One piece has to seal a piston face in a 40 mm bore and also cushion the piston's stop. It is permanently fixed to an aluminium disc. 10,000 a year.

Heights are from the piston's mid-plane:
- Disc: a 39.4 mm land ends at 1.8 mm. Inside it an undercut goes from 34 mm diameter at 1.8 mm to 35 mm at 2.7 mm. The top is flat at 3 mm in to 28 mm diameter, then rises 0.15 mm for each mm of diameter.
- Cap: its flat stop, 26 to 35 mm across, must be met at 5.5 mm. Its rim, outside that, comes down to 4.5 mm and must never touch the seal.

Air enters inside the 26 mm circle and has to reach the whole face from rest. Each stop takes 0.7 J with 1,144 N of air thrust behind it. Greased, -20 to +80 °C.

Sealing and cushioning both suit a tough elastomer, so I mould 85 Shore A TPU round the primed disc. It is bonded there and locked in the undercut.

The lip is 40.6 mm across when free, 0.3 mm a side over the bore, and about 0.75 mm thick. It opens towards its own chamber, so pressure presses it harder on the wall. Its end is at 3.3 mm, or about 3.5 mm once bent into the bore. That leaves 1.0 mm to the cap's rim; the buffer may give 0.7 mm, so the remaining gap needs a test.

The buffer's face lies at 5.5 mm, from 26.6 to 33.6 mm across, and widens to 37 mm at its foot. With 0.5 mm of give it passes about 5.1 kN.

A closed ring would hold the entering air inside it at the start of a stroke. Six notches, 2.5 mm wide and 1 mm deep, let 15 mm² of air across.

The model, in build123d:

```python
"""Piston lip. Sealing lip and end buffer in one, 85 Shore A, moulded on to the primed core. The piston has two such discs, back to back; the room between their lips is shut, and holds grease."""

from build123d import *

STROKE = 60
LEAD_IN = 0.3
BARREL_L = 76
STOP_Z = -2.5
PISTON_HALF = (BARREL_L - STROKE) / 2 + STOP_Z  # to the buffer's face
HUB_D = 18
HUB_FOOT_D = 28  # the disc's hub runs out in a flat cone under the buffer
HUB_H = 4.5
CORE_H = 3
HUB_SLOPE = (HUB_H - CORE_H) / (HUB_FOOT_D - HUB_D)  # height for each mm of diameter
LAND_Z = 1.8
KEY_D = 35  # dovetail that the lip is moulded round
KEY_ROOT_D = 34
KEY_R = 0.2
LIP_HEEL_D = 39.2
LIP_D = 40.6  # free size, 0.3 a side over the bore
LIP_END_D = 40.1
LIP_T = 0.65
LIP_Z = 3.3  # 3.5 when bent into the bore, which is 1 short of the cap's rim; the buffer gives 0.7 at the hardest end impact
LIP_ROOT_Z = 2.4
LIP_ROOT_D = 38
LIP_ROOT_R = 0.4
BUFFER_BORE = 26
BUFFER_BORE_Z = CORE_H + HUB_SLOPE * (HUB_FOOT_D - BUFFER_BORE)  # where it stands on the hub's cone
BUFFER_D = 33.6
BUFFER_FOOT_D = 37
NOTCHES = 6  # let the air across the buffer at the end of the stroke
NOTCH_W = 2.5
NOTCH_DEPTH = 1


def half_section(*points):
    """A closed outline of (diameter, z) points, to be revolved about z; a third number rounds that corner."""
    with BuildSketch(Plane.XZ) as section:
        with BuildLine():
            Polyline(*[(d / 2, z) for d, z, *_ in points], close=True)
        make_face()
        for d, z, radius in (point for point in points if len(point) == 3):
            fillet(section.vertices().sort_by_distance((d / 2, z))[0], radius)
    return section.sketch


def dovetail():
    """Where core and lip key into each other, from the land up to the core's web."""
    return [(KEY_ROOT_D, LAND_Z, KEY_R), (KEY_D, CORE_H - LEAD_IN), (KEY_D, CORE_H)]


def lip_back():
    """From the land outward: the heel, the sealing edge and the lip's end."""
    return [(LIP_HEEL_D, LAND_Z), (LIP_D, LIP_Z - LEAD_IN), (LIP_END_D, LIP_Z)]


def lip_section():
    return half_section(*lip_back(), (LIP_D - 2 * LIP_T, LIP_Z), (LIP_ROOT_D, LIP_ROOT_Z, LIP_ROOT_R), (BUFFER_FOOT_D, LIP_ROOT_Z, LIP_ROOT_R),
                        (BUFFER_D, PISTON_HALF), (BUFFER_BORE + 2 * LEAD_IN, PISTON_HALF), (BUFFER_BORE, BUFFER_BORE_Z), (HUB_FOOT_D, CORE_H),
                        *reversed(dovetail()))


with BuildPart() as lip:
    revolve(lip_section(), Axis.Z)
    with BuildSketch(Plane.XY.offset(PISTON_HALF)):
        with PolarLocations((BUFFER_BORE + BUFFER_D) / 4, NOTCHES):
            Rectangle(BUFFER_D - BUFFER_BORE, NOTCH_W)
    extrude(amount=-NOTCH_DEPTH, mode=Mode.SUBTRACT)

result = lip.part
```
